Two of these hold a robot's 4.4 kg battery down in its pan. The pack is 136 mm wide, measured fore and aft, 340 mm long and 95 mm high, on a foam pad that covers its whole underside, is 3 mm thick when free and should end at 2 mm. Taking the pan's floor and the pack's centreline as datum, M5 screws come up through holes at 86 mm each side; the floor stays flat to 97 mm, then the pan's walls rise. When both front wheels hit a rail, the 50 kg robot sees 2 x 2.6 kN / 50 kg = 104 m/s², which makes up to 229 N on each piece, upward or forward. The place is damp, at -20 to 50 °C. Sixty are needed a year.

A hat-shaped strip does this with one piece: a flat top, two legs and two feet. Its top lies 97 mm above the floor, which squeezes the pad to 2 mm when the feet are drawn down. The metal thus sets the squeeze, not the fitter.

I laser-cut it from 2.28 mm aluminium 5052-H32, which bends without cracking and resists damp, and fold it four times. It is 25 mm wide. The legs leave 1 mm each side of the pack, and the feet end at 95 mm, before the pan's wall begins to bend.

Each foot takes 115 N at about 16 mm from its screw: 1,830 N mm / 16.1 mm³ = 114 MPa across the screw's hole, against a yield of about 190 MPa. The rest, about 76 N a foot, is too little for the push of a pad under the whole pack: closed-cell foam, which the damp calls for, gives some 50 kPa when squeezed by a third, so the full pad pushes with 136 x 340 x 0.05 = 2,312 N, or 578 N a foot, and the feet yield. I therefore ask the pad's designer to cut it down to two strips 15 mm wide across the pack, one in line with each strap, of foam that gives no more than 50 kPa at 2 mm: they add 136 x 30 x 0.05 / 4 = 51 N a foot, and 166 N x 16 mm / 16.1 mm³ = 165 MPa. Over a full pad the strap mustn't be screwed down. The pack's forward thrust on the legs is still to be tested. The 6.4 mm holes take self-clinching M5 nuts, so the screws need only one hand, from below.

The part in build123d (millimetres):

```python
"""Battery strap. z = 0 is the underside of its top, 97 mm above the pan's floor, and x = 0 the pack's centreline."""

import math
from collections import namedtuple
from build123d import *

THIN = 2.28
SHEET = 3.04
BEND_R = {THIN: 2.5, SHEET: 4}
CLINCH_HOLE = {3: 4.2, 4: 5.4, 5: 6.4}
BELLY_FOOT = 104
BATTERY_SIZE = (136, 340, 95)
BATTERY_FOOT = BELLY_FOOT + THIN + 2  # the pad is squeezed to 2
STRAP_W = 25
STRAP_X = 95
STRAP_SCREW_X = 86
STRAP_PLAY = 1


def outline(corners, plane=Plane.XY, grow=0):
    """A face from corners (x, y) or (x, y, radius), grown all round."""
    with BuildSketch() as sketch:
        Polygon(*[corner[:2] for corner in corners], align=None)
        for x, y, radius in (corner for corner in corners if len(corner) > 2):
            fillet(sketch.vertices().sort_by_distance((x, y, 0))[0], radius)
        if grow:
            offset(amount=grow)
    return plane * sketch.sketch


def both_sides(half):
    """The corners on the +x side, followed by their mirror image."""
    return [*half, *[(-corner[0], *corner[1:]) for corner in reversed(half)]]


def rectangle(size, radius=0, at=(0, 0)):
    corners = [(at[0] + sx * size[0] / 2, at[1] + sy * size[1] / 2) for sx, sy in ((1, -1), (1, 1), (-1, 1), (-1, -1))]
    return [(*corner, radius) for corner in corners] if radius else corners


def polar(radius, angle):
    return radius * math.cos(math.radians(angle)), radius * math.sin(math.radians(angle))


Leg = namedtuple("Leg", "at heading angle corners holes legs")


def flat_leg(plane, corners, holes, thickness):
    with BuildSketch(plane) as flat:
        add(outline(corners))
        for x, y, diameter, length in holes:
            with Locations((x, y)):
                if length > diameter:
                    SlotOverall(length, diameter, rotation=90, mode=Mode.SUBTRACT)
                else:
                    Circle(diameter / 2, mode=Mode.SUBTRACT)
    extrude(flat.sketch, thickness, dir=plane.z_dir)


def fold(plane, leg, thickness):
    """Adds a bend and its leg to the piece in hand; a positive angle folds up."""
    origin = plane.from_local_coords((*leg.at, 0))
    edge = Plane(origin, x_dir=plane.from_local_coords((*polar(1, leg.heading - 90), 0)) - plane.origin, z_dir=plane.z_dir)
    hinge = Axis(origin + edge.z_dir * (BEND_R[thickness] + thickness if leg.angle > 0 else -BEND_R[thickness]), edge.x_dir * math.copysign(1, leg.angle))
    cut_end = outline(rectangle((2 * leg.corners[0][0], thickness), at=(0, thickness / 2)), Plane(origin, x_dir=edge.x_dir, z_dir=-edge.y_dir))
    revolve(cut_end, hinge, abs(leg.angle))
    turned = Plane(hinge.position + (origin - hinge.position).rotate(Axis((0, 0, 0), hinge.direction), abs(leg.angle)),
                   x_dir=edge.x_dir, z_dir=edge.z_dir.rotate(Axis((0, 0, 0), hinge.direction), abs(leg.angle)))
    flat_leg(turned, leg.corners, leg.holes, thickness)
    for child in leg.legs:
        fold(turned, child, thickness)


BATTERY_TOP = BATTERY_FOOT + BATTERY_SIZE[2]


def strap_blank():
    radius, inner = BEND_R[THIN], BATTERY_SIZE[0] / 2 + STRAP_PLAY
    drop, root = BATTERY_TOP - BELLY_FOOT - 2 * THIN - 2 * radius, inner + THIN + radius
    foot = Leg((0, drop), 90, 90, both_sides([(STRAP_W / 2, 0), (STRAP_W / 2, STRAP_X - root, 3)]), [(0, STRAP_SCREW_X - root, CLINCH_HOLE[5], 0)], [])
    return rectangle((2 * (inner - radius), STRAP_W)), [], [Leg(polar(inner - radius, heading), heading, -90, both_sides([(STRAP_W / 2, 0), (STRAP_W / 2, drop)]), [], [foot]) for heading in (0, 180)]


blank = strap_blank()
thickness = THIN

corners, holes, legs = blank
with BuildPart() as sheet:
    flat_leg(Plane.XY, corners, holes, thickness)
    for leg in legs:
        fold(Plane.XY, leg, thickness)

result = sheet.part
```
